This pin holds one end of a stainless steering rod on the flank of a crawler's aluminium body and lets it swing through about 70 degrees, under water and without grease.

From the flank outward there is a 1.5 mm polymer thrust washer with a 6.2 mm bore, then the rod, 3 mm thick with a plain 6 mm eye. A moving link passes 6 mm off the flank, so everything must stay below that. The body offers a blind hole, 5 mm in diameter and 9.5 mm deep; it must not be drilled through, as the inside is dry. The rod pulls or pushes with up to 400 N across the pin. We need 24 a year.

With only 6 mm outside the flank there is no room for a clip or nut, so the pin has a solid head and is held from its other end. The knurled shank, 5.03 mm by 8 mm, presses into the 5 mm hole and stops short of its bottom.

Phosphor bronze runs on the stainless eye without seizing and stands water. The journal is 5.96 mm, for 0.04 mm of play, and 4.6 mm long: washer and rod take 4.5, so the rod swings freely. The head is 9 mm across and 1.1 mm thick and ends at 5.7 mm, 0.3 mm clear of the link.

The load acts 3 mm off the flank. Bending in the shank is 400 × 3 / (π × 5.03³ / 32) = 96 MPa, which drawn bronze bears. The whole pin is turned from bar in one go.

CAD program (CadQuery, mm):

```python
"""Crank pin. The shank is knurled."""

import cadquery as cq

FLANK = 61
ROD_Z = 62.5
ROD_T = 3
PIN_D = 6
PIN_PLAY = 0.04
PIN_HEAD_D = 9
PIN_HEAD_T = 1.1
LEAD = 0.4

ROD_GRIP = ROD_Z + ROD_T + 0.1 - FLANK

result = (
    cq.Workplane("XY")
    .circle(2.515)
    .extrude(-8)
    .faces("<Z")
    .edges()
    .chamfer(LEAD)
    .faces(">Z")
    .workplane()
    .circle((PIN_D - PIN_PLAY) / 2)
    .extrude(ROD_GRIP)
    .faces(">Z")
    .workplane()
    .circle(PIN_HEAD_D / 2)
    .extrude(PIN_HEAD_T)
    .faces(">Z")
    .edges()
    .chamfer(0.3)
)
```
